Design the piece that holds the end bearing of a mixing shaft outside the machine's front plate.

The bearing is a block with a tapped base, mounted with the base upwards, 49.2 mm above the shaft axis. Two M12 threads in it are 84 mm apart, across the machine, and 33 mm in front of the plate. The base is 116 mm wide and 34 mm deep. On top, midway between the bolts, a round post of 32 mm diameter for a level probe is welded on, and a spanner must still reach the bolts.

The front plate is 5 mm steel. A jammed stone loads the bearing with up to 2.4 kN in any direction square to the shaft. The welded front plate won't be machined, so the block needs some freedom to line up. It gets rained on and splashed. One per machine, 300 machines a year.

A flat plate standing out from the front plate puts the bolts where a spanner reaches them from above, with the block hanging below. I make it 8 mm mild steel, 138 mm wide and 64 mm deep.

The load acts 33 mm from the weld: upright, 2,400 N x 33 mm is 79 N m, and over a 138 mm wide root that gives 54 MPa. Sideways it twists the plate with 2,400 N x 53 mm, or 128 N m, which makes 43 MPa of shear. Ribs would only add welding. The width also leaves 11 mm beyond the block on each side.

The two holes are 13.5 mm for M12 bolts. That lets the block shift 0.75 mm each way, along and across the shaft, and turn a little on the plate before it is tightened. It gives nothing in height or tilt, since the base bears flat on the plate. Where welding has pulled the plate out of level, shims go between plate and block until the shaft turns freely, so nothing has to be bored after welding.

Everything is in one flat outline with 3 mm corners, which suits laser cutting. It is welded on along its straight rear edge and powder coated with the head.

CAD program (OpenSCAD, mm):

```openscad
// Bearing shelf.

$fn = 96;

PLATE = 8;
HEAD_X = -1530;
HEAD_T = 5;
BEARING_X = -1568;
BEARING_BOLTS = 84;
SHELF_L = 64;
SHELF_W = 138;
CORNER_R = 3;
BOLT_HOLE_D = 13.5;

at = HEAD_X - HEAD_T - BEARING_X;

linear_extrude(height = PLATE)
    difference() {
        translate([-SHELF_W / 2, 0])
            offset(r = CORNER_R)
                offset(delta = -CORNER_R)
                    square([SHELF_W, SHELF_L]);

        for (x = [-BEARING_BOLTS / 2, BEARING_BOLTS / 2])
            translate([x, at])
                circle(d = BOLT_HOLE_D);
    }
```
